Mains-carrying solder joints hang over the earthed steel floor of a power module. A bent lead or loose solder must not bridge the gap, so the floor needs an insulating layer.

From the module's left side and service face, in mm:
- The floor is flat from x = 1.5 to 72. A fan opening ends at y = 29.6; the rear bend begins at y = 183.5.
- Round standoffs of 5.6 diameter stand at (7, 35.5), (66, 24), (7, 145), (66.5, 121.5), (7, 178), (66.5, 178) and (46.8, 26). They are fitted first.
- The leads to be covered lie between y = 29 and 182 and end 4.8 above the floor. The foremost is the mains neutral's, at (55, 29).

Voltage: up to 400 V DC. Air up to 60 °C blows over it, and it must not lift. Flame class V0. One per module, 200,000 a year.

A flat sheet with adhesive does the job: 0.25 mm V0 polycarbonate, which withstands thousands of volts, cut on a steel-rule die.

It is 70.5 mm wide, the full flat of the floor, and runs from y = 31.5 to 183, but for a tab at the front. That keeps it off the fan opening and 0.5 mm short of the rear bend. The two front standoffs at y = 24 and 26 stand clear of it.

The other five stand near the long edges. Two get an open notch, 11 mm along the edge, and three a cut-out corner, all reaching to 11 mm from the module's side, instead of holes. The film can then be laid down between posts that are already there, without threading it over them, and at least 1.2 mm stays free round each post. Corners are rounded by 2 mm, so that they neither tear nor peel.

A straight front edge misses the neutral joint at (55, 29): it lies 2.5 mm behind the joint and leaves it over bare steel. So a tab from x = 51 to 62 runs forward to y = 23, 6 mm past the joint. The tab passes between the two front standoffs with at least 1.2 mm free on each side. It also clears the fan opening, which ends at x = 41.1, 9.9 mm to the left of the tab.

CAD program (FreeCAD, mm):

```python
"""Floor film. Insulates the board's leads from the tray."""

import FreeCAD as App
import Part
from FreeCAD import Vector

W = 73.5
T, R = 0.8, 0.7  # sheet, inside bend radius
BEND = T + R
POSTS = [(7, 35.5), (66, 24), (7, 145), (66.5, 121.5), (7, 178), (66.5, 178)]
FILM_T = 0.25
FILM_Y = (31.5, 183)
FILM_NOTCH = (22, 11)
TAB_X, TAB_Y = (51, 62), 23  # reaches under the neutral joint at (55, 29), between the front standoffs

sheet = Part.makeBox(W - 2 * BEND, FILM_Y[1] - FILM_Y[0], FILM_T, Vector(BEND, FILM_Y[0], 0))
tab = Part.makeBox(
    TAB_X[1] - TAB_X[0], 2 * (FILM_Y[0] - TAB_Y), FILM_T, Vector(TAB_X[0], TAB_Y, 0)
)  # its rear half lies within the sheet
notches = [
    Part.makeBox(
        FILM_NOTCH[0],
        FILM_NOTCH[1],
        FILM_T,
        Vector((0 if x < W / 2 else W) - FILM_NOTCH[0] / 2, y - FILM_NOTCH[1] / 2, 0),
    )
    for x, y in POSTS
]

film = sheet.fuse(tab).cut(notches).removeSplitter().Solids[0]
upright = [e for e in film.Edges if e.BoundBox.ZLength > FILM_T / 2]
film = film.makeFillet(2, upright)

result = film
Part.show(result)
```
